As the drive chains of a pallet shuttle wear, idle rollers are reset to take up the slack, and this part is the fixed axle of one such roller. It stands square on a 12 mm chassis plate, over a slot 9 mm wide, along which it is moved by up to 32 mm and then locked from the plate's far side. From the plate's near face, the roller is 73 mm long with a 20.2 mm bore and at least 30 mm outside at its free end, where it must be kept from sliding off; the chain runs up to 65.4 mm out and presses along the slot with up to 0.8 kN. Yearly need: 1,600, for use at -25 °C.

Locking from behind, at any point of a slot, suggests a post with a thread in its foot: an M8 screw passes through the slot and clamps the post to the plate. The thread is 13 mm deep.

The shank is 20 mm, which leaves the roller 0.2 mm of play. At the foot, round the thread, 0.8 kN x 65.4 mm = 52 N m give about 80 MPa, little for C45. The flat foot matters more. Beside the slot it bears out to √(9.5² - 4.5²) = 8.4 mm in the direction of the push, so with the screw at 17 kN it tips only at about 140 N m.

A rim of 26 mm, 1.5 mm thick, keeps the roller on. It sits 73.4 mm from the plate, so the roller has 0.2 mm at each end, and it stays inside the roller's outline, clear of the chain. The post is turned from bar in one piece and blackened.

A hexagon socket in the free end, 6 mm deep, lets an 8 mm key hold the post while its screw is turned. Tightening the screw to 17 kN twists the post with about 12 N m, and friction under the foot resists with only about 15 N m, less if the foot is oily; without the socket, a screw set with threadlocker could turn the post with it when the roller is to be reset. The socket is broached in a drilled hole that runs 2 mm deeper and takes the chips. Two of a shuttle's eight posts end 10 mm from a gearbox, too near for a bent key; there a 9 mm piece cut from a key goes into the socket, and a spanner holds the 3 mm that stand out.

CAD program (CadQuery, mm):

```python
"""Lane tensioner stud."""

import math
import cadquery as cq

CHAMFER = 0.5
PITCH = {3: 0.5, 4: 0.7, 5: 0.8, 6: 1, 8: 1.25, 10: 1.5}
TENSIONER_STUD_D, TENSIONER_RIM, TENSIONER_PLAY, TENSIONER_TAP_DEPTH = 20, (26, 1.5), 0.2, 13
TENSIONER_KEY, TENSIONER_KEY_DEPTH, TENSIONER_KEY_HOLE = 8.1, 6, (8.2, 8)  # hexagon socket for a key of 8, with the hole for the broach
LANE_TENSIONER = dict(length=73)


def turned(outline):
    """A piece turned about Z from the (diameter, z) outline of half its section."""
    return cq.Workplane("XZ").polyline([(d / 2, z) for d, z in outline]).close().revolve(360, (0, 0), (0, 1))


def tapped_hole(d, depth, pitch=None):
    """A blind thread down from z = 0, with its core hole three pitches deeper and the drill's point."""
    pitch = pitch or PITCH[d]
    core, floor = d - pitch, -depth - 3 * pitch
    point = floor - core / 2 / math.tan(math.radians(70))
    return turned([(0, point), (core, floor), (core, -depth), (d, -depth), (d, 0), (0, 0)])


tensioner = LANE_TENSIONER
rim = tensioner["length"] + 2 * TENSIONER_PLAY
top = rim + TENSIONER_RIM[1]
hole, depth = TENSIONER_KEY_HOLE

outside = [
    (TENSIONER_STUD_D - 2 * CHAMFER, 0),
    (TENSIONER_STUD_D, CHAMFER),
    (TENSIONER_STUD_D, rim),
    (TENSIONER_RIM[0], rim),
    (TENSIONER_RIM[0], top),
]
inside = [(hole, top), (hole, top - depth), (0, top - depth - hole / 2 / math.tan(math.radians(70))), (0, 0)]

# a key holds the stud here while its screw is turned
socket = (
    cq.Workplane("XY", origin=(0, 0, top))
    .polygon(6, TENSIONER_KEY / math.cos(math.radians(30)))
    .extrude(-TENSIONER_KEY_DEPTH)
)

stud = (
    turned(outside + inside)
    .cut(socket)
    .cut(tapped_hole(8, TENSIONER_TAP_DEPTH).rotate((0, 0, 0), (1, 0, 0), 180))
)

result = stud
```
